A small two-stroke engine draws its mixture through a window in the side of its hollow crankshaft. The passage is blind in front, and the mixture must turn from the window towards the open rear end without a dead pocket.

- Passage: 10 mm bore, measured from its open end. It is cylindrical to 28.5 mm deep and ends in a drill point at 31.5 mm.
- Window: from 17 to 28 mm deep, 11.7 mm wide, cut down to 1 mm above the shaft's axis.
- Fill the blind end and guide the flow rearward; leave the passage behind the window free.
- The shaft turns at up to 38,000 rpm. Nothing may come loose, as it would go into the engine.
- Methanol, nitromethane and oil wash over it.
- 5,000 a year.

The piece sits in a closed hole, so the hole can be the mould for its outside. I cast silicone into the passage and let it cure there. A PTFE plug with its end cut to the ramp and the steep face is pushed in from the open end to shape the rest, and is drawn out rearward after the cure. What it squeezes out at the window is wiped off while wet. The silicone takes the shape of the drill point and bonds to the wall, with no fastener that could come loose at 38,000 rpm.

The ramp starts 17.5 mm deep, opposite the window, as a sliver 0.8 mm thick. It rises 6.7 mm over the next 10 mm, a slope of 34 degrees, and ends 2.5 mm above the axis near the window's front edge. From there a short steep face closes the passage, and silicone fills everything in front of it. Behind the ramp the full 10 mm bore stays open.

Silicone is also light: the piece is about 0.5 cm³, so it adds little to the shaft's imbalance. Its bond and its life in the fuel have to be proved by running.

CAD program (CadQuery, mm):

```python
"""Flow ramp. Silicone that turns the mixture from the window into the passage

z runs forward along the shaft's axis, with the passage's open end at z = 2.5; the window is on the +Y side.
"""

import cadquery as cq

PASSAGE = 10
PASSAGE_END = 31


def drilled(d, z0, z1):
    """A hole from z0 to z1 with the drill's point beyond."""
    return (
        cq.Workplane("XZ")
        .polyline([(0, z0), (d / 2, z0), (d / 2, z1), (0, z1 + 0.3 * d)])
        .close()
        .revolve(360, (0, 0, 0), (0, 1, 0))
    )


ramp = drilled(PASSAGE - 0.05, PASSAGE_END - 11, PASSAGE_END).cut(
    cq.Workplane("YZ")
    .polyline([(6, PASSAGE_END - 0.5), (2.5, PASSAGE_END - 1), (-4.2, PASSAGE_END - 11), (6, PASSAGE_END - 11)])
    .close()
    .extrude(6, both=True)
)

result = ramp
```
